- This wall closes one end of a control box. Warm air leaves through it, and seven machine cables enter.
- Datum: the box's outer rear lower edge; x toward the door, z up.
- It fits inside a folded shell of 2 mm sheet: back at x 0 to 2, floor at z 0 to 2, top at z 438 to 440, inside bend radius 3. The door frame starts at x 198.
- Outlet filter: body 124 square, outer frame 150 square, centred on x 100, z 330. Four M4 screws on a square of 136.
- Cable plate: 182 x 38 outside, centred on x 92, z 70, with seven 11 mm grommets at a pitch of 20. Two M4 screws at x 8 and 176.
- Cables may be tugged during service.
- Fine dust and mist outside; the inside must stay clean.
- Yearly need: 150.

This is a flat plate with two openings, so I laser-cut it from 2 mm DC01, the same sheet as the shell it is welded into. Its outline is 196 x 436. The two rear corners have a radius of 3.5, which clears the shell's 3 mm bends and lets the edges sit close for the weld.

The filter's opening is 125 square, 0.5 mm of play a side, and the filter's frame covers it by 12.5 all round. The cable slot is 150 x 24. Seven grommets take 131 of that length, and the cable plate still overlaps the slot by 16 at the ends and 7 above and below.

An M4 thread gets fewer than three turns in 2 mm sheet, so the filter's four M4 points are 5.4 mm holes for self-clinching nuts. The wall is powder-coated together with the welded box.

The cable plate's two points are plain 4.5 mm holes, with loose M4 lock nuts inside. The hole at x 8 is 6 mm from the wall's rear edge, where an M4 self-clinching nut needs about 7, so the edge could bulge as the nut is pressed in. A loose nut, 7 across flats, needs no pressing and stays 2 clear of the shell's back. The screws are M4 x 16: they pass 6 of plate and 2 of wall, which leaves 8 for a nut 5 high.

The plate's end at x 1 lies across the weld seam at x 2, where a bead would lift it and let dust in. So the seam is ground flush from z 45 to 95, which is 6 past the plate above and below, before the box is coated. Moving the plate 5 mm toward the door would also cure both, but the brief holds it at x 92.

CAD program (OpenSCAD, mm):

```openscad
// Box entry side. The origin is the middle of the box's outer rear lower edge, so this wall lies at y -300 to -298, with its outer face toward -y.

$fn = 96;

BOTH = [-1, 1];
CLEARANCE = 4.5;  // for M4
CLINCH = 5.4;     // hole for an M4 self-clinching nut

BOX_D = 200;
BOX_W = 600;
BOX_H = 440;
BOX_T = 2;
ENTRY_Z = 70;
ENTRY_X = 92;
ENTRY = [150, 24];
ENTRY_BOLTS = [for (s = BOTH) [ENTRY_X + s * 84, ENTRY_Z]];
FILTER_HOLE = 125;
OUTLET_AT = [BOX_D / 2, 330];
FILTER_BOLTS = [for (i = BOTH, j = BOTH) OUTLET_AT + [i * 68, j * 68]];

module holes(places, d) {
    for (p = places)
        translate(p) circle(d = d);
}

module rectangle(size, radius) {
    offset(r = radius) offset(delta = -radius) square(size, center = true);
}

// The wall's outline in (x, z), with its rear corners rounded.
module outline() {
    corner = 1.5 * BOX_T + 0.5;
    hull() {
        for (z = [BOX_T + corner, BOX_H - BOX_T - corner])
            translate([BOX_T + corner, z]) circle(corner);
        translate([BOX_D / 2, BOX_T])
            square([BOX_D / 2 - BOX_T, BOX_H - 2 * BOX_T]);
    }
}

// A side wall with the opening for its filter.
module box_side() {
    difference() {
        outline();
        translate(OUTLET_AT) rectangle([FILTER_HOLE, FILTER_HOLE], 8);
        // Holes for self-clinching nuts, where a sheet is too thin to tap.
        holes(FILTER_BOLTS, CLINCH);
    }
}

translate([0, BOX_T - BOX_W / 2, 0])
    rotate([90, 0, 0])
        linear_extrude(height = BOX_T)
            difference() {
                box_side();
                translate([ENTRY_X, ENTRY_Z]) rectangle(ENTRY, 4);
                holes(ENTRY_BOLTS, CLEARANCE);  // for loose lock nuts: the rear one is too near the edge to be pressed in
            }
```
